The last stage of a microscope's fine-focus reduction needs a spindle with a pinion. Positions run outward from the outer face of its carrier, a 4 mm brass plate with a 3 mm reamed hole.
- Output wheel: brass, 71 teeth, module 0.3, profile shift -0.3, 12.45 mm away, at -6.8 to -4.2 mm. Ratio 12 to 71.
- Driving wheel: brass, 2.7 mm bore, 2.7 mm long, starts at 0.1 mm; it must turn with the spindle.
- Outer bearing: 2.56 mm hole in the plastic knob, from 5.7 to 8.7 mm.
- End float about 0.2 mm; the spindle goes in from the inner side, and the wheel follows from outside.
- Overload clutch limits the tooth force to 30 N.
- Greased, indoors. One per instrument, 3,000 instruments a year.

Each pinion tooth meets the wheel 71 / 12 = 5.9 times as often as a wheel tooth does, so the pinion is C45 steel against brass. It is turned in one piece with its spindle, then hobbed.

Twelve standard teeth would be undercut: they need a shift of (17 - 12) / 17 = 0.29. The shift is 0.3, which the wheel's -0.3 balances at the same centre distance. The root diameter is 3.03 mm, just above the 2.96 mm journal, so the hob can run out over it.

The diameters fall outward, 2.96, 2.72 and 2.4 mm, so that the wheel slides up to its seat and is pressed on with 0.02 mm of interference. The journal is 4.2 mm long in a 4 mm plate; teeth on one side and wheel on the other leave the 0.2 mm float.

The 30 N acts 3.5 mm from the middle of the plate: 105 N mm, or about 41 MPa in the journal.

CAD program (build123d, mm):

```python
"""Second pinion."""

from math import acos, cos, degrees, pi, radians, sin, tan
from build123d import *

PLAY = 0.04  # running fits, off the shaft
PIN_PRESS = 0.02  # driving wheel on its seat, added to the spindle
UP = (0, 0, 1)
SIDES = (-1, 1)
FINE_MODULE, SHIFT = 0.3, 0.3
SMALL = 12
SECOND_PINION = (FINE_MODULE, SMALL, -6.8, -4.1, SHIFT)


def polar(r, angle, z=0):
    return Vector(r * cos(radians(angle)), r * sin(radians(angle)), z)


def contour(z, *steps):
    """(r, z) corners from z upward. A step is (diameter, up to z) or (diameter, tapering to, up to z)."""
    points = []
    for *d, top in steps:
        points += [(d[0] / 2, z), (d[-1] / 2, top)]
        z = top
    return list(dict.fromkeys(points))


def turned(outside, bore=None, edge=0.3):
    """Revolves an outside and a bore about z, and breaks the square outer corners."""
    outer = contour(*outside)
    ring = [Vector(p) for p in outer + contour(*(bore or (outside[0], (0, outer[-1][1]))))[::-1]]
    corners = []
    for a, b, c in zip(ring[-1:] + ring, ring, ring[1:] + ring[:1]):
        seat = b in ring[len(outer) + 1:-1]
        come, go = (b - a).normalized(), (c - b).normalized()
        size = round(min(edge, (b - a).length / 3, (c - b).length / 3), 2)
        corners += [b - come * size, b + go * size] if size and b.X and not seat and come.cross(go).Z > 0.999 else [b]
    revolve(Plane.XZ * Face(Wire.make_polygon(corners)), Axis.Z)


def gear(module, teeth, z0, z1, shift=0, phase=0):
    """Involute teeth, 20 degrees; one tooth points at phase."""
    angle, pitch_r = radians(20), module * teeth / 2
    base, root, tip = pitch_r * cos(angle), pitch_r + (shift - 1.25) * module, pitch_r + (shift + 1) * module
    start = max(base, root)

    def flank(r, k, side):
        roll = acos(min(1, base / r))
        half = (pi / 2 + 2 * shift * tan(angle) - 0.1) / teeth + tan(angle) - angle - tan(roll) + roll
        return polar(r, phase + 360 * k / teeth + side * degrees(half), z0)

    edges = []
    for k in range(teeth):
        for s in SIDES:
            edges.append(Edge.make_three_point_arc(*(flank(r, k, s) for r in (start, (start + tip) / 2, tip))))
            if root < base:
                edges.append(Edge.make_line(flank(root, k, s), flank(base, k, s)))
        edges += [Edge.make_line(flank(tip, k, -1), flank(tip, k, 1)), Edge.make_line(flank(root, k, 1), flank(root, k + 1, -1))]
    extrude(Face(Wire(edges)), z1 - z0, dir=UP)


with BuildPart() as pinion:
    turned((SECOND_PINION[3], (3 - PLAY, 0.1), (2.7 + PIN_PRESS, 3), (2.4, 8.5)), edge=0)
    gear(*SECOND_PINION)

result = pinion.part
```
